- Keeps rain and hose water (IP65) out of the joint between an electronics box and the hull cover under it.
- Both faces are flat sheet aluminium, 2 mm thick, held 4 mm apart by spacers.
- Datum: the box's centre; x across, y along.
- Ten spacers, 8 mm across, each round an M5 screw: at x ±94 with y ±42 and ±126, and at x 0 with y ±126.
- The cover is flat out to x ±107.
- A cable grommet, 36 mm across, stands in the cover at (0, 97) and must stay inside the sealed area.
- The thin sheets must not bow between screws, which are up to 94 mm apart.
- The box comes off for battery changes. 20 a year.

Thin sheet can't press a hard rubber evenly, so the gasket is closed-cell EPDM sponge. It is 6 mm thick and squeezed by a third to 4 mm, where the spacers stop it. I estimate about 80 N a screw for this, to be confirmed with the chosen sponge.

It is a closed frame, 18 mm wide and centred on the screw lines, 206 x 270 mm outside. Each spacer sits in an 8 mm hole with 5 mm of sponge on either side. The outer 5 mm is the seal there: water that got past it could enter the box through the screw's hole. The outer edge, at x ±103, stays on the cover's flat. The inner edge, at y 117, clears the grommet by 2 mm.

The frame is laser-cut in one piece, so it has no joints at the corners, and a new outline needs no tool.

The model, in CadQuery:

```python
"""Box gasket. Drawn free; closed-cell EPDM sponge, squeezed by a third down to the spacers, which takes about 80 N a screw.

The box's centre lies at x = 0, y = 182 here, and the gasket's underside at z = 0.
"""

import cadquery as cq

UPRIGHT_D = 64
FACE_Y = UPRIGHT_D / 2
DECK_TOP = 397
HULL_Y = FACE_Y
BOX_L = 300
BOX_Z = 401
BOX_SCREW_X, BOX_SCREW_Y = 94, (56, 140, 224, 308)  # all round the gasket
BOX_SCREWS = [(x, y) for x in (-BOX_SCREW_X, BOX_SCREW_X) for y in BOX_SCREW_Y] + [(0, BOX_SCREW_Y[0]), (0, BOX_SCREW_Y[-1])]
GASKET_SQUEEZE = 1
GASKET_W = 18
LIMITER_D = 8
BOX_GASKET_T = BOX_Z - DECK_TOP + 2 * GASKET_SQUEEZE
BOX_MID = HULL_Y + BOX_L / 2

across, along = 2 * BOX_SCREW_X, BOX_SCREW_Y[-1] - BOX_SCREW_Y[0]
opening = (
    cq.Workplane("XY", origin=(0, BOX_MID, 0))
    .rect(across - GASKET_W, along - GASKET_W)
    .extrude(BOX_GASKET_T)
    .edges("|Z")
    .fillet(4)
)
screw_holes = cq.Workplane("XY").pushPoints(BOX_SCREWS).circle(LIMITER_D / 2).extrude(BOX_GASKET_T)
gasket = (
    cq.Workplane("XY", origin=(0, BOX_MID, 0))
    .rect(across + GASKET_W, along + GASKET_W)
    .extrude(BOX_GASKET_T)
    .edges("|Z")
    .fillet(GASKET_W / 2)
    .cut(opening)
    .cut(screw_holes)
)

result = gasket
```
